- Lies between a moulded blade holder and the earthed steel cover that carries it. It closes the holder's open back and insulates the blades from the cover.
- Datum: the holder's centre.
- Holder back: flat, 76 x 130 mm. Three pockets open into it, each 59.8 mm along the short side and 3.7 mm wide, at 0 and ±35 mm along the long side. A copper blade at up to 480 V lies loose in each.
- Four M5 weld studs on the cover at (±20, ±56). Each has a foot 8 mm across and 0.8 mm high.
- At least 5.5 mm over the surface from a pocket to earthed metal.
- The blades push on it when the cover is shut: under 70 N in all.
- Air to 65 °C, flame-retardant. Yearly number: 1,500.

This is a flat insulator, so sheet cut on a steel-rule die is enough. PC V0 resists flame and takes the blades' push without cracking.

It follows the holder's outline, 76 x 130 mm. From the end of a pocket to the liner's edge is then (76 - 59.8) / 2 = 8.1 mm, and to the nearest stud hole about 15 mm, both above the 5.5 mm asked.

The 2 mm thickness also hides the studs' feet. The holes are 8.5 mm, so the 8 mm feet sink into them, and the holder sits flat on the liner instead of rocking on the welds. The corners have a 4 mm radius.

The part in FreeCAD (millimetres):

```python
"""Holder liner. Shuts the blades in, and insulates them from the cover."""

import FreeCAD as App
import Part
from FreeCAD import Vector

LINER_T = 2
HOLDER_W = 76
HOLDER_L = 130
HOLDER_STUDS = [(x, y) for x in (-20, 20) for y in (-56, 56)]

liner = Part.makeBox(HOLDER_W, HOLDER_L, LINER_T, Vector(-HOLDER_W / 2, -HOLDER_L / 2, 0))
corners = [
    e for e in liner.Edges
    if abs(e.Vertexes[0].Z - e.Vertexes[1].Z) > LINER_T / 2
]
liner = liner.makeFillet(4, corners)

holes = [
    Part.makeCylinder(8.5 / 2, LINER_T + 2, Vector(x, y, -1))
    for x, y in HOLDER_STUDS
]
result = liner.cut(holes)

Part.show(result)
```
